When an installer takes off a meter's terminal cover, twenty screw holes over 380 V terminals are exposed. This part covers them, and slides out downward by hand when the screws are needed. Low-voltage signal wires lie across it in service.

Take x from the meter's centreline, y up from its foot, and height from the plastic cap on which the part lies. The holes are 6.5 mm across, in two rows at y 18.5 and 27, between x −48 and 48. Four hooks on the cap, at y 14 and 28, have side faces at x ±53.2 and lips reaching in to ±51.8, with 1.1 mm beneath them. A conical pip, 2.8 mm across and 0.5 mm high, stands at x −22, y 13, to hold the part in place. A rib across the cap starts at y 31.1.

Quantity: 50,000 a year.

The part only has to cover holes and slide, so a flat sheet will do. It is die cut from clear PC V0, through which the screw heads stay visible.

It is 106 mm wide, which leaves 0.2 mm to the hooks' side faces and puts 1.2 mm of sheet under each lip. The upper edge, at y 30.8, passes the upper holes by 0.55 mm and stops 0.3 mm short of the cap's rib. The lower edge is at y 8, well past the lower row.

At 0.8 mm thick the sheet has 0.3 mm of play beneath the lips. The pip is about 30 mm from the nearest hook, so the sheet bows over it by hand. A 3 mm hole then drops round the 2.8 mm pip. A cone 0.5 mm high carries only about four times the guard's own 2.3 g. The play leaves only 0.2 mm of it to catch the sheet, which spans 103.6 mm between the lips and bows that far under 0.03 N. On the cone's slope a downward pull of about 0.1 N, the weight of 10 g, frees the guard, and the upper holes can then lie open under the signal wires. The cap's designer is therefore asked for a pip 1.2 mm high, still 2.8 mm across, with its upper side square to the cap and only its lower side sloped. It leaves 0.9 mm to catch the sheet, more than the sheet's thickness, and has no slope on which a downward pull could lift it. The guard slides in over the lower slope, and comes out once its lower edge is lifted over the pip. The cap ends at y 9.4, so 1.4 mm of that edge is free for a fingernail, and about 0.13 N bows the sheet by the 0.9 mm. Until the cap has this pip, the guard can still slip and uncover live screws, so no meter should be delivered before then. The corners have 1.5 mm radii.

The model, in build123d:

```python
"""Screw guard. Slides over the clamp screws' holes and clicks onto a pip."""

from build123d import *

ADD, CUT = Mode.ADD, Mode.SUBTRACT
PHASES = [-38 + 32 * k for k in range(3)]
GUARD = (-53, 53, 8, 30.8)
GUARD_T = 0.8
GUARD_PIP = (PHASES[0] + 16, 13)


def span(x0, x1, y0, y1, r=0, grow=0, mode=ADD):
    """A rectangle by its edges."""
    size = (abs(x1 - x0) + 2 * grow, abs(y1 - y0) + 2 * grow)
    with Locations(((x0 + x1) / 2, (y0 + y1) / 2)):
        return RectangleRounded(*size, r, mode=mode) if r else Rectangle(*size, mode=mode)


with BuildPart() as sheet:
    with BuildSketch():
        span(*GUARD, r=1.5)
        with Locations(GUARD_PIP):
            Circle(1.5, mode=CUT)
    extrude(amount=GUARD_T)

result = sheet.part
```
